On the side of a sprue picker's column sits a box of air valves. This part is its back: it carries the valves and lets tubes and leads through.

Datum: midway between the lower column screws; x across, z up, y out from the column.
- Column: M5 screws at x ±14, z 0 and x ±22, z 116; a 20 mm cable port at x 0, z 116.
- Valve manifold: M4 screws at (−42, 42) and (42, 78). Shut-off valve: M3 screws at (−41, 181.5) and (1, 170.5). Together about 1.3 kg. Behind these screws 7 mm is free, but no spanner gets in.
- Top, z 256: an M36 conduit gland at x 20, y 45. Bottom, z −37: a grommet for a 25 mm hole at x −8, y 41.
- Hood, 108 mm wide inside: M4 screws from both sides at y 21, z 38 and 208. It closes at y 68 below and y 83 above.
- 300 a year.

One sheet of 2 mm DC01, laser cut and folded four ways, does the whole job: a back, two shelves and two side lips. At 300 a year it needs no tool of its own.

The shelves are 68 and 83 mm deep, to meet the hood. Past the bend they widen by 5.5 mm on each side to 107 mm, so they reach over the ends of the lips and still slide into the 108 mm hood. The lips are only 31 mm deep, enough for the hood's screws, and leave the valves open from the side.

Two millimetres hold fewer than three turns of an M4 thread. The holes for valves and hood are therefore 5.4 mm (M4) and 4.2 mm (M3), for pressed-in clinch nuts, which need no spanner behind.

The cable hole is 24 mm, so the sheet's edge stands 2 mm back from the column's port. Powder coating keeps off oil and rust; the nuts' seats are masked.

The part in build123d (millimetres):

```python
"""Valve base. The back, shelves and lips of the valve box; its back lies on y = 0, its middle at z = 0."""

from collections import namedtuple
from build123d import *

X, Y, Z = Vector(1, 0, 0), Vector(0, 1, 0), Vector(0, 0, 1)
SIDES = (-1, 1)
CUT = Mode.SUBTRACT
LEAD_IN, FUNNEL = 0.5, 1
COUNTERSINK = 2.3  # ISO 10642, in diameters
CLEAR = {3: 3.4, 4: 4.5, 5: 5.5, 6: 6.6, 8: 9, 10: 11, 12: 13.5, 16: 17.5}
CLINCH = {3: (4.2, 6.3, 1.5), 4: (5.4, 7.9, 2)}  # self-clinching nuts: shank, body, height
BAR_Y = 67
BAR_Z = (372, 488)
BOX_HALF = 54
BOX_Z = (335, 628)
BOX_T = 2
BOX_SHELF = (135, 150)
BOX_LIP = 98
BOX_SCREW_Y, BOX_SCREW_Z, BOX_FIXING = 88, (410, 580), (14, 22)
BOX_GLAND, BOX_GROMMET, BOX_PORT = (20, 112), (-8, 108), 20
GLAND_THREAD = 36
MANIFOLD_Z = 432
MANIFOLD_FIXING = (42, 18)
VALVE_FIXING = (21, 5.5)
DUMP_AT = (-20, 548)
Bore = namedtuple("Bore", "kind d depth at way through pitch")


def drilled(d, depth, way, *spots, through=True):
    return [Bore("drilled", d, depth, Vector(p), way, through, 0) for p in spots]


def pilot(hole):
    """Diameter and depth of the drill that goes ahead of a tap, countersink or reamer."""
    if hole.kind == "tapped":
        return round(hole.d - hole.pitch + 0.01, 1), hole.depth + 3 * hole.pitch
    if hole.kind == "countersunk":
        return CLEAR[hole.d], hole.depth
    return (round(20 * hole.d - 3) / 20, hole.depth + 1) if hole.kind == "reamed" else (hole.d, hole.depth)


def at(point, way=Z, across=None):
    """A place whose Z points along way."""
    return Location(Plane(origin=point, z_dir=way, x_dir=across or (Y if abs(way.X) > 0.9 else X)))


def both(half, middle=0):
    return middle - half, middle + half


def outline(plane, *corners):
    """A sketch through corners (u, v), or (u, v, radius) where one is rounded."""
    points = [c[:2] for c in corners]
    if sum(a[0] * b[1] - a[1] * b[0] for a, b in zip(points, points[1:] + points[:1])) < 0:
        points.reverse()
    with BuildSketch(plane) as sketch:
        Polygon(*points, align=None)
        for u, v, radius in (c for c in corners if len(c) > 2 and c[2]):
            fillet(sketch.vertices().sort_by_distance((u, v, 0))[0], radius)
    return sketch.sketch


def oblong(plane, us, vs, radius=0):
    return outline(plane, (us[0], vs[0], radius), (us[1], vs[0], radius), (us[1], vs[1], radius), (us[0], vs[1], radius))


def drill(holes):
    """Cuts a list of holes; blind ones end in the drill's point."""
    tools = []
    for hole in holes:
        r, (small, deep) = hole.d / 2, pilot(hole)
        lead = {"bored": LEAD_IN, "funnelled": FUNNEL}.get(hole.kind)
        side = [(r + lead, 0), (r, lead), (r, hole.depth)] if lead else [(r, 0), (r, hole.depth)]
        if hole.kind == "countersunk":
            side = [(COUNTERSINK * r, 0), (small / 2, COUNTERSINK * r - small / 2), (small / 2, deep), (0, deep)]
        elif hole.through or hole.kind in ("sunk", "bored"):
            side += [(0, hole.depth)]
        elif hole.kind == "reamed":
            side = [(r, 0), (r, deep), (0, deep + 0.3 * small)]
        else:
            side += [(small / 2, hole.depth), (small / 2, deep)] * (deep > hole.depth) + [(0, deep + 0.3 * small)]
        section = outline(Plane.XZ, (0, 0), *side).face()
        tools.append(Solid.revolve(section, 360, Axis.Z).moved(at(hole.at, hole.way)))
    add(tools, mode=CUT)


def flange(plane, t, start, end, corners, angle=90, radius=None):
    """Bends a flange up from the edge of a sheet that lies on plane, left of start to end; the inside radius is t unless given.
    The flange's corners are measured along that edge from start, and out from the end of the bend."""
    a, b, up = plane.from_local_coords(start), plane.from_local_coords(end), plane.z_dir
    along = (b - a).normalized()
    hinge = Axis(a + up * (t + (radius or t)), -along)
    revolve(Face(Wire.make_polygon([a, b, b + up * t, a + up * t])), hinge, angle)
    flat = outline(Plane(a + up * t, x_dir=along, z_dir=-up), *corners)
    extrude(flat.face().rotate(hinge, angle), t)


def leaf(long, high, radius=2):
    """The corners of a plain flange."""
    return [(0, 0), (long, 0), (long, high, radius), (0, high, radius)]


BOX_FIXINGS = [(s * x, z) for x, z in zip(BOX_FIXING, BAR_Z) for s in SIDES]
BOX_MIDDLE = sum(BOX_Z) / 2
MANIFOLD_FIXINGS = [(s * MANIFOLD_FIXING[0], MANIFOLD_Z + s * MANIFOLD_FIXING[1]) for s in SIDES]
DUMP_FIXINGS = [(DUMP_AT[0] + s * VALVE_FIXING[0], DUMP_AT[1] - s * VALVE_FIXING[1]) for s in SIDES]
VALVE_BASE_HOLES = [
    *drilled(CLINCH[4][0], BOX_T, Y, *((x, 0, z - BOX_MIDDLE) for x, z in MANIFOLD_FIXINGS)),
    *drilled(CLINCH[3][0], BOX_T, Y, *((x, 0, z - BOX_MIDDLE) for x, z in DUMP_FIXINGS)),
    *(h for s in SIDES for h in drilled(CLINCH[4][0], BOX_T, X * -s, *((s * BOX_HALF, BOX_SCREW_Y - BAR_Y, z - BOX_MIDDLE) for z in BOX_SCREW_Z))),
]

t = BOX_T
wide, high = BOX_HALF - 2 * t, (BOX_Z[1] - BOX_Z[0]) / 2 - 2 * t
plane = Plane(origin=(0, 0, 0), x_dir=X, z_dir=Y)
with BuildPart() as base:
    extrude(oblong(plane, both(wide), both(high - t)), t)
    extrude(oblong(plane, both(wide - t), both(high)), t)
    for s, shelf in zip((1, -1), BOX_SHELF):
        long, deep = 2 * (wide - t), shelf - BAR_Y - 2 * t
        flange(plane, t, (s * wide, -s * (high - t)), (s * wide, s * (high - t)), leaf(2 * (high - t), BOX_LIP - BAR_Y - 2 * t))
        flange(plane, t, (s * (wide - t), s * high), (-s * (wide - t), s * high), [(0, 0), (long, 0), (long + 5.5, 5.5), (long + 5.5, deep), (-5.5, deep), (-5.5, 5.5)])
    drill([
        *VALVE_BASE_HOLES,
        *drilled(CLEAR[5], t, Y, *((x, 0, z - BOX_MIDDLE) for x, z in BOX_FIXINGS)),
        *drilled(BOX_PORT + 4, t, Y, (0, 0, BAR_Z[1] - BOX_MIDDLE)),
        *drilled(GLAND_THREAD + 0.5, t, -Z, (BOX_GLAND[0], BOX_GLAND[1] - BAR_Y, BOX_Z[1] - BOX_MIDDLE)),
        *drilled(25, t, Z, (BOX_GROMMET[0], BOX_GROMMET[1] - BAR_Y, BOX_Z[0] - BOX_MIDDLE)),
    ])

result = base.part
```
